The motor of a bench machine has to show its voltage, power, speed and insulation class, readable from above for its whole life, on a painted steel shell 110 mm across and 112 mm long whose upper 120° are free. The shell gets warm and is touched with oily hands, and no holes may be made in it. Production is 2,000 a year.

The text has to outlast heat and oil, so I choose painted aluminium sheet rather than a paper or plain film label. Adhesive on the back avoids holes in the shell.

The plate is 73 mm long and wraps 48° of the shell, about 46 mm, which gives space for several lines of text and can be read from one side. It leaves some 19 mm of shell free at each end.

At 0.3 mm the sheet is thin enough to be rolled easily. I roll it to the shell's 110 mm before it is stuck on; a flat plate would keep pulling at its edges and peel. Laser cutting makes the blank without a tool.

The model, in FreeCAD:

```python
"""Rating plate. Self-adhesive aluminium label."""

import FreeCAD as App
import Part
from FreeCAD import Vector

MOTOR_D = 110
PLATE_L = 73
PLATE_ARC = 48
PLATE_T = 0.3


def shell_sector(inner, outer, length, arc):
    """Part of a tube about z, centred on +x."""
    profile = Part.Face(Part.makePolygon([
        Vector(inner, 0, -length / 2),
        Vector(inner, 0, length / 2),
        Vector(outer, 0, length / 2),
        Vector(outer, 0, -length / 2),
        Vector(inner, 0, -length / 2),
    ]))
    profile.rotate(Vector(0, 0, 0), Vector(0, 0, 1), -arc / 2)
    return profile.revolve(Vector(0, 0, 0), Vector(0, 0, 1), arc)


plate = shell_sector(MOTOR_D / 2, MOTOR_D / 2 + PLATE_T, PLATE_L, PLATE_ARC)

result = plate
Part.show(result)
```
